- Holds a control console down on a machine's deck and lets its cables in.
- Datum: middle of the console's front lower edge, on the deck.
- Front wall: 2 mm sheet, inner face 2 mm back. Side cheeks: inner faces 176 mm apart.
- Deck: 6 mm thick. M4 × 12 screws come up from below, 70 mm each side, 16 and 54 mm back.
- Cable grommet in the deck: 50 mm back on the centre line, 27 mm across, standing 2 mm high.
- Back cover: its front face is 75 mm back. Its lower M4 screws are 14 mm up, 70 mm each side.
- Switch bodies hang 23 mm above the deck in the front half.
- A hand may push the console's top, 203 mm up, with 100 N.
- 60 needed each year.

With the cover on, nobody can hold nuts inside the console, so the floor carries its own. It is one 2 mm DC01 sheet, laser cut and folded once, 176 mm wide. It butts against the front wall and turns up 22 mm at the back to take the cover.

Six 5.4 mm holes take pressed-in M4 nuts, four in the floor and two in the lip. Plain threads in 2 mm sheet would have fewer than three turns.

The push of 100 N at 203 mm is 20 N m. Tipping forward over the front edge, the two rear screws each pull with about 173 N, which the nuts pass into the sheet by bearing on its upper side.

The cable hole is 30 mm, so the sheet lies flat on the deck with 1.5 mm of room round the grommet. The floor is welded to the cheeks, then powder coated.

CAD program (build123d, mm):

```python
"""Console floor."""

from build123d import *

DOWN = (0, 0, -1)
REAR = (0, 1, 0)
CLINCH = {4: (5.4, 7.9, 2), 6: (8.7, 11, 4)}  # self-clinching nuts: hole, body, height
CLINCH_HOLE = CLINCH[4][0]
SHEET = 2
DECK_HOLE = 22
CONSOLE_W = 180
CONSOLE_D = 75
CONSOLE_H = 203
CONSOLE_LIP, CONSOLE_SCREW_X, CONSOLE_SCREW_IN, CONSOLE_FOOT_Y, CONSOLE_WAY_Y = 22, 70, 14, (16, 54), 50


def facing(spot, out, x=None):
    return Plane(origin=spot, x_dir=x, z_dir=out).location


def about(size, middle=0):
    return middle - size / 2, middle + size / 2


def prism(points, height, plane=Plane.XY, mode=Mode.ADD):
    """An extruded outline; a third number at a corner is its radius."""
    with BuildSketch(plane) as outline:
        with BuildLine():
            Polyline(*[p[:2] for p in points], close=True)
        make_face()
        for u, v, r in (p for p in points if len(p) == 3):
            fillet(outline.vertices().sort_by_distance((u, v, 0))[0], r)
    extrude(outline.sketch, height, dir=plane.z_dir, mode=mode)


def fold(line, t, width, r=None):
    """A bent strip, width along x. Its outside follows the line of (y, z), which turns only to the left."""
    r = r or t
    points = [Vector(p) for p in line]
    normals = [Vector(0, 0, 1).cross(b - a).normalized() for a, b in zip(points, points[1:])]
    inside = [p + (m + n) * (t / (1 + m.dot(n))) for p, m, n in zip(points, normals[:1] + normals, normals + normals[-1:])]
    bent = lambda side, radius: [(p.X, p.Y, radius) if 0 < k < len(side) - 1 else (p.X, p.Y) for k, p in enumerate(side)]
    prism(bent(points, r + t) + bent(inside, r)[::-1], width, Plane.YZ.offset(-width / 2))


def drill(spots, out, d, depth, lead_in=0):
    below = dict(align=(Align.CENTER, Align.CENTER, Align.MAX), mode=Mode.SUBTRACT)
    with Locations(*[facing(s, out) for s in spots]):
        Cylinder(d / 2, depth, **below)
        if lead_in:
            Cone(d / 2, d / 2 + lead_in, lead_in, **below)


CONSOLE_FEET = [(x, y) for x in (-CONSOLE_SCREW_X, CONSOLE_SCREW_X) for y in CONSOLE_FOOT_Y]
CONSOLE_FLOOR_LINE = [(SHEET, 0), (CONSOLE_D, 0), (CONSOLE_D, CONSOLE_LIP)]
CONSOLE_SCREWS = [(x, z) for z in (CONSOLE_SCREW_IN, CONSOLE_H - CONSOLE_SCREW_IN) for x in about(2 * CONSOLE_SCREW_X)]

with BuildPart() as p:
    fold(CONSOLE_FLOOR_LINE, SHEET, CONSOLE_W - 2 * SHEET)
    drill([(0, CONSOLE_WAY_Y, 0)], DOWN, DECK_HOLE + 8, SHEET)
    drill([(x, y, 0) for x, y in CONSOLE_FEET], DOWN, CLINCH_HOLE, SHEET)
    drill([(x, CONSOLE_D, z) for x, z in CONSOLE_SCREWS[:2]], REAR, CLINCH_HOLE, SHEET)

result = p.part
```
